A hollow motor shaft drives the strain wave reducer that turns a robot's column, at 4,420 rpm and up to 5.4 Nm, while a fixed-length harness in a 25 mm guard tube passes through it untouched. With z = 0 at the motor flange's seat and the reducer on the plus side, it carries a wave generator (bore 28, z = 8.5 to 20.5), a seal lip (30, z = 4 to 8), two bearings of 30 mm bore (z = −4 to 3 and −45.5 to −38.5), a magnet ring (bore 46, z = −34 to −11), a brake disc (bore 29, from z = −47) and an encoder ring (bore 28, z = −68.5 to −64). 1,500 are needed a year.

The tube inside and the bearings outside leave little metal. A 26 mm bore clears the tube by 0.5 mm all round, and the wall under the wave generator is then 1 mm. Torque hardly loads it: 5,400 Nmm / (2π × 13.5² × 1) gives 4.7 MPa of shear. The press fit loads it far more. If the wave generator doesn't give at all, 0.04 / 28 × 210,000 MPa squeezes the wall with about 300 MPa, and with 330 MPa at its bore. Normalised C45 of this size yields at 305 MPa, so the bar must be quenched and tempered, which gives 370 MPa.

The largest step, 49 mm, is the stop for the magnet ring. From there the diameters only fall toward both ends, so every part slides on from its own side and meets a shoulder.

Fits follow the way each part is held. Wave generator and brake disc are pressed on with 0.04 mm. The magnets get 0.06 mm for adhesive, and the encoder ring 0.03 mm for retaining compound.

The shaft is turned from quenched and tempered C45, hardened where the seal runs, and ground on journals and seats in one clamping, so that magnets, bearings and wave generator run true to each other.

The part in OpenSCAD (millimetres):

```openscad
/* A1 rotor shaft. */

$fn = 96;

LEAD = 0.5;       // lead-in chamfer
BOND = 0.06;      // bonded seats, off the male part
JOURNAL = 0.008;  // under ball bearings: k5, and m5 up to 10 mm
SLIP = 0.03;      // play of seats that take retaining compound
FLOAT = 0.3;      // behind the second bearing of a shaft, which finds its own place before the compound sets

// gear
gear_size = 25;
gear_length = 44;
gear_wave = 3.5;
gear_thread = 5;
gear_shaft = 28;

// motor
stack = 23;
winding = 6;
rotor = 46;
flange = 5;
bearing_bore = 30;
bearing_width = 7;
bore = 26;
tight = 0.04;
brake_length = 15;
encoder_length = 10;

// shield
shield_thick = 4;
shield_spigot = 2;
shield_lip = 1.2;

bush_grip = 3;  // at the guard tubes' mouths

// width of the mesh, start of the output ring, end of the wave generator's seat
mesh = round(gear_size * 0.3);
start = gear_length - 2 * gear_thread - 1;
wave_end = min(start - 6.5, gear_wave + mesh + 4);

// the z of each face along the frameless motor
z_front = flange - 2;
z_wall = z_front - bearing_width;
z_top = z_wall - 1 - winding;
z_bottom = z_top - stack;
z_end = z_bottom - winding - 1 - shield_spigot;
z_shield = z_end - shield_thick;
z_rear = z_shield + shield_lip + FLOAT;
z_brake = z_shield - brake_length;
z_ring = z_brake - 2;
z_tail = z_brake - encoder_length;
z_back = z_tail + bush_grip;

// the ground diameters under wave generator, bearings, magnets, brake disc and encoder ring
hub = gear_shaft + tight;
journal = bearing_bore + JOURNAL;
magnets = rotor - BOND;
disc = gear_shaft + 1 + tight;
tail = gear_shaft - SLIP;

wave = flange + gear_wave;
collar = bearing_bore + 2;
top = flange + wave_end;
rear = z_rear + bearing_width;

rotor_shaft_profile = [
    [bore, top], [hub - 0.6, top], [hub, top - 0.3], [hub, wave],
    [journal - 0.6, wave], [journal, wave - 0.8], [journal, z_wall],
    [collar, z_wall], [collar, z_top + 2],
    [rotor + 3, z_top + 2], [rotor + 3, z_top],
    [magnets, z_top], [magnets, z_bottom + LEAD], [magnets - 1, z_bottom],
    [collar, z_bottom], [collar, rear],
    [journal, rear], [journal, z_shield + LEAD], [journal - 0.3, z_shield],
    [disc, z_shield], [disc, z_ring + LEAD], [disc - 0.3, z_ring],
    [tail, z_ring], [tail, z_back + 0.8], [tail - 0.6, z_back + 0.5],
    [bore, z_back + 0.5]
];

// A profile of [diameter, z] revolved about z.
module turned(profile) {
    rotate_extrude()
        polygon([for (p = profile) [p[0] / 2, p[1]]]);
}

turned(rotor_shaft_profile);
```
